- Carries the turn from one door knob to the other and to the latch between them.
- Datum: the face of the outer drive plate towards its knob. Distances run towards the inner knob.
- Outer drive plate: 0 to 1.9 mm, with an 8.2 mm square hole, corner radius 1.4 mm. The spindle must be fixed here.
- A lock slide passes 1.4 mm on the knob side of the datum.
- The latch hub has the same square hole and lies from 4.1 to 16.1 mm on a 35 mm door, 9.1 to 21.1 mm on a 45 mm door. It must slide on.
- Inner drive plate, same hole, also sliding: 18.3 to 20.2 mm, or 28.3 to 30.2 mm.
- The thumb turn's socket begins at 36.1 mm at the nearest.
- A flat lock rod, 4.4 x 1.5 mm, runs along the axis and turns freely by 90°.
- Torque 13.6 N m; indoor use; 200,000 a year.

The lock rod sweeps a 4.7 mm circle on the axis, so the spindle has to be hollow. Drawn square tube, 8 mm outside with a 1.2 mm wall, leaves a 5.6 mm bore. Its shear at full torque is 13,600 / (2 x 6.8² x 1.2) = 123 MPa. S355 steel bears about 205 MPa.

The tube is sawn, zinc plated and then upset into the outer drive plate. It swells to fill the 8.2 mm hole, and a bead 9.2 mm square and 1.1 mm thick forms on each face. The near bead clears the lock slide by 0.3 mm; the far one ends 1.1 mm before the hub on a thin door.

The rest stays plain, so the hub and the inner plate slide to suit the door. The tip is at 33.9 mm: 3.7 mm beyond the inner plate on the thickest door, and 2.2 mm short of the thumb turn on the thinnest.

The part in CadQuery (millimetres):

```python
"""Spindle. Swelled into the outer drive plate, with a bead on each side of it.

z = 0 is the brief's datum, but z runs towards the outer knob, so the brief's distances are -z here.
"""

import cadquery as cq

DRIVE_T = 1.9
FIT = 0.2
SPINDLE, SPINDLE_T, SPINDLE_R, SPINDLE_L = 8, 1.2, 1.4, 35
BEAD, BEAD_T = 0.6, 1.1


def rounded_square(size, radius):
    return cq.Sketch().rect(size, size).vertices().fillet(radius)


def spindle_hole():
    return rounded_square(SPINDLE + FIT, SPINDLE_R)


bore, head = SPINDLE - 2 * SPINDLE_T, SPINDLE + 2 * BEAD

spindle = (
    cq.Workplane("XY", origin=(0, 0, BEAD_T - SPINDLE_L))
    .placeSketch(rounded_square(SPINDLE, SPINDLE_R))
    .extrude(SPINDLE_L)
)
swell = cq.Workplane("XY").placeSketch(spindle_hole()).extrude(-DRIVE_T)
spindle = spindle.union(swell)
for z in (0, -DRIVE_T - BEAD_T):
    bead = (
        cq.Workplane("XY", origin=(0, 0, z))
        .placeSketch(rounded_square(head, SPINDLE_R + BEAD))
        .extrude(BEAD_T)
    )
    spindle = spindle.union(bead)
spindle = spindle.cut(
    cq.Workplane("XY")
    .placeSketch(rounded_square(bore, SPINDLE_R - SPINDLE_T))
    .extrude(SPINDLE_L, both=True)
)

result = spindle
```
